This lever carries a toy robot's head and rocks it. Datum: the pivot, a Ø4 pin along y, with gearbox walls at y ±10.8; x sideways, z up, y backwards, mm. The pivot lies at the centre of a fixed neck ball of 19.5 radius, open on top by 25 in x and 21.5 in y from z 9 up. Nine 0.9 leads share that opening and need holding above it. The lever tilts 13° each way.

The head's front shell brings two Ø5.4 bosses, ending at y −2.7, at (±34, 5.3); its rear shell brings two tubes ending at y 4, at (±9, 31). A fork spring of 0.6 × 6 strip, 13.1 inside, hangs over the pivot between y −10.4 and −4.4, its bow's top at z 7.15. Its prongs must grip something 13.1 wide at z −9.4. Loads: 90 N upwards, 90 N on the pivot in any direction when the head is forced, 0.2 N·m from the spring. 60,000 a year.

The head hangs on this one piece, so it is glass-filled nylon, moulded flat with everything drawn along the pivot. The hub fills the gearbox to 0.2 mm at each side, which keeps the head from wobbling fore and aft.

A stem 9 mm wide leaves through the ball. At 13° its edge reaches 8.1 mm of the 12.5 mm half opening, and the leads pass beside it. Two deep ribs back its 3 mm web: 90 N sideways at the pivot bends it, 21.5 mm up, with 90 × 21.5/140 = 14 MPa. Outside the ball the web spreads into a yoke from 21.5 to 30 mm radius, stiffened by a collar, with 2 mm clear of the ball. Shallow sockets at its ends locate the front shell's bosses before the screws go in; two bosses near the stem take the rear shell's screws. Pairs of posts on the yoke clip the leads, four at one side and five at the other. The posts stand 0.8 mm apart, which pinches each 0.9 mm lead; with 1.6 mm between them the leads would lie loose and could slip out backwards. Five in a row take 4.5 mm of the slot's 5 mm depth.

In front, a 13 mm ring seats the spring's bow, a keeper stops it lifting, and a 13.1 mm lug below gives the prongs their grip.

CAD program (CadQuery, mm):

```python
"""Neck lever. A hub and a lug for the fork spring, and above them a stem and a yoke that carries the head.
In this program the pivot lies at z = 110, not at 0."""

import math
import cadquery as cq

WALL, INNER_WALL, RIB = 2.2, 1.7, 1.3
DRAFT, RIB_DRAFT = 1, 0.6
LEAD_IN = 0.4
SHELL_PILOT = 2.15
SHELL_CLEAR = 2.9
SHELL_BOSS = 5.4
LUG_R = 3.4
PIVOT_Z = 110
YOKE_SCREW, YOKE_SOCKET, YOKE_LUG_R, LEVER_SCREW = (34, 115.3), 1.5, 4, (9, 141)
CRANK_PIN_D = 13
PIVOT_D = 4
RUN = 0.2
FORK_T = 0.6
FORK_LUG_AT, FORK_LUG_T, FORK_KEEPER = 9.4, 2.6, (8.5, 4)  # on the lever: the lug between the prongs, and the keeper above the bow
FORK_PLAY = 0.1  # the fork's play on the lever's ring, and on the crank pin that runs between the prongs and rocks the head; small, so that the head can't fall from prong to prong
LEVER_Y, LEVER_T, LEVER_HUB_D, STEM_W = -4.2, 3, 7.6, 9
YOKE_R, YOKE_RIB_Y, LEVER_BOSS_Y = (21.5, 30), 3.5, 4
CLIP_R, CLIP_TURN, CLIP_GAP, CLIP_POST, CLIP_Y = 27.2, 58, 0.8, 2.8, 9.5  # the gap pinches leads of 0.9
BOX_HALF = 12.5
FORK_GAP = CRANK_PIN_D + FORK_PLAY
YOKE_BACK = LEVER_Y + YOKE_SOCKET + LEVER_T


def tan(degrees):
    return math.tan(math.radians(degrees))


def polar(radius, degrees):
    return radius * math.cos(math.radians(degrees)), radius * math.sin(math.radians(degrees))


def paired(*spots):
    return [(side * x, rest) for x, rest in spots for side in (1, -1)]


def upright(y):
    """The workplane for (x, z) at depth y; it faces the front."""
    return cq.Workplane("XZ", origin=(0, y, 0))


def taper(start, end, d, draft):
    """A round pin that is d across at its start and grows by the draft."""
    start = cq.Vector(*start)
    way = cq.Vector(*end) - start
    if draft:
        return cq.Solid.makeCone(d / 2, d / 2 + way.Length * tan(draft), way.Length, start, way)
    return cq.Solid.makeCylinder(d / 2, way.Length, start, way)


def pins(spots, y0, y1, d, draft=0):
    return cq.Workplane().newObject([taper((x, y0, z), (x, y1, z), d, draft) for x, z in spots])


def bores(spots, mouth, end, d, draft=RIB_DRAFT):
    """Cored holes that narrow by the draft, with a lead-in at the mouth."""
    lead = mouth + math.copysign(LEAD_IN, end - mouth)
    return pins(spots, lead, end, d, -draft).add(pins(spots, lead, mouth, d, 45))


def rib(a, b, root, top, thickness=RIB):
    """A drafted rib between two places (x, z), from depth root to its top."""
    foot = cq.Plane(
        origin=((a[0] + b[0]) / 2, root, (a[1] + b[1]) / 2),
        xDir=(b[0] - a[0], 0, b[1] - a[1]),
        normal=(0, top - root, 0),
    )
    height = abs(top - root)
    return (
        cq.Workplane(foot)
        .rect(math.dist(a, b), thickness + height * tan(RIB_DRAFT))
        .extrude(height, taper=RIB_DRAFT)
    )


def wire_clip():
    """The two posts of the right wire clip on the yoke."""
    (x, z), (dx, dz) = polar(CLIP_R, CLIP_TURN), polar((CLIP_GAP + CLIP_POST) / 2, CLIP_TURN + 90)
    return [(x + side * dx, PIVOT_Z + z + side * dz) for side in (1, -1)]


back, hub_end, pivot = LEVER_Y + LEVER_T, BOX_HALF - INNER_WALL - RUN, [(0, PIVOT_Z)]
plate, tail, bore = FORK_GAP + 2 * FORK_T + 0.4, FORK_LUG_AT + FORK_LUG_T / 2 + 0.1, PIVOT_D + RUN + 0.1

head_plate = (
    upright(LEVER_Y)
    .moveTo(0, LEVER_SCREW[1] - 2)
    .rect(2 * LEVER_SCREW[0] + 9, 13)
    .extrude(-LEVER_T)
    .edges("|Y")
    .fillet(4.5)
)
fork_plate = (
    upright(LEVER_Y)
    .moveTo(-plate / 2, PIVOT_Z - tail)
    .lineTo(plate / 2, PIVOT_Z - tail)
    .lineTo(plate / 2, PIVOT_Z)
    .threePointArc((0, PIVOT_Z + plate / 2), (-plate / 2, PIVOT_Z))
    .close()
    .extrude(-LEVER_T)
    .edges("|Y and <Z")
    .fillet(1.9)
)
stem = (
    upright(LEVER_Y)
    .moveTo(0, PIVOT_Z + (YOKE_R[0] + 1) / 2)
    .rect(STEM_W, YOKE_R[0] + 1)
    .extrude(-LEVER_T)
)
web = (
    upright(LEVER_Y)
    .moveTo(0, PIVOT_Z)
    .circle(YOKE_R[1])
    .extrude(-LEVER_T)
    .moveTo(0, YOKE_SCREW[1] - LUG_R - YOKE_R[1])
    .rect(3 * YOKE_R[1], 2 * YOKE_R[1])
    .cutBlind(-LEVER_T)
    .moveTo(0, YOKE_SCREW[1])
    .slot2D(2 * YOKE_SCREW[0] + 2 * LUG_R, 2 * LUG_R)
    .extrude(-LEVER_T)
    .pushPoints(paired(YOKE_SCREW))
    .circle(YOKE_LUG_R)
    .extrude(-LEVER_T)
    .union(head_plate)
    .moveTo(0, PIVOT_Z)
    .circle(YOKE_R[0])
    .cutBlind(-LEVER_T)
    .union(stem)
    .union(fork_plate)
)

lugs = (
    upright(LEVER_Y)
    .moveTo(0, PIVOT_Z - FORK_LUG_AT)
    .slot2D(FORK_GAP, FORK_LUG_T)
    .extrude(hub_end + LEVER_Y, taper=RIB_DRAFT)
    .moveTo(0, PIVOT_Z + FORK_KEEPER[0])
    .slot2D(FORK_KEEPER[1], WALL)
    .extrude(hub_end + LEVER_Y, taper=RIB_DRAFT)
)

# the spring's bow sits on this ring, which is open under the keeper
seat = (
    pins(pivot, LEVER_Y, -hub_end, FORK_GAP - FORK_PLAY, -RIB_DRAFT)
    .cut(pins(pivot, LEVER_Y, -hub_end, FORK_GAP - FORK_PLAY - 2 * RIB, RIB_DRAFT))
    .cut(rib(*pivot, (0, PIVOT_Z + FORK_GAP), -hub_end, LEVER_Y, FORK_KEEPER[1] + 1))
)

# the collar stiffens the yoke
above_screws = (
    cq.Workplane()
    .box(2 * YOKE_R[1], 2 * YOKE_R[1], 2 * YOKE_R[1], centered=(True, True, False))
    .rotate((0, 0, 0), (1, 0, 0), DRAFT)
    .translate((0, 0, YOKE_SCREW[1] - 1))
)
collar_rib = (
    pins(pivot, back, YOKE_RIB_Y, 2 * YOKE_R[0] + 4.4, -DRAFT)
    .cut(pins(pivot, back, YOKE_RIB_Y, 2 * YOKE_R[0], DRAFT))
    .intersect(above_screws)
)

lever = (
    web.union(lugs)
    .union(seat)
    .union(collar_rib)
    .union(pins(paired(*wire_clip()), CLIP_Y, back, CLIP_POST, RIB_DRAFT))
)
for side in (1, -1):
    lever = lever.union(rib(*[(side * x, z) for x, z in wire_clip()], back, CLIP_Y - 5, 1.8))  # the clips' floors
lever = (
    lever.union(pins(pivot, back, hub_end, LEVER_HUB_D + 1, -RIB_DRAFT))
    .union(pins(pivot, LEVER_Y, -hub_end, LEVER_HUB_D, -RIB_DRAFT))
)
for side in (1, -1):
    x = side * (STEM_W / 2 - 1.3)
    lever = lever.union(rib((x, PIVOT_Z + 1), (x, LEVER_SCREW[1] + 3), back, hub_end - 1.5, 2.1))
lever = (
    lever.union(pins(paired(LEVER_SCREW), back, LEVER_BOSS_Y, SHELL_BOSS + 0.6, -DRAFT))
    .union(pins(paired(YOKE_SCREW), back, YOKE_BACK, 2 * YOKE_LUG_R - 0.4))
    .cut(bores(pivot, hub_end, 0, bore))
    .cut(bores(pivot, -hub_end, 0, bore))
    .cut(bores(paired(LEVER_SCREW), LEVER_BOSS_Y, LEVER_Y, SHELL_PILOT))
    .cut(pins(paired(YOKE_SCREW), LEVER_Y, YOKE_BACK, SHELL_CLEAR))
    .cut(bores(paired(YOKE_SCREW), LEVER_Y, LEVER_Y + YOKE_SOCKET, SHELL_BOSS + 0.2))  # sockets locate the head front by its bosses
)

result = lever
```
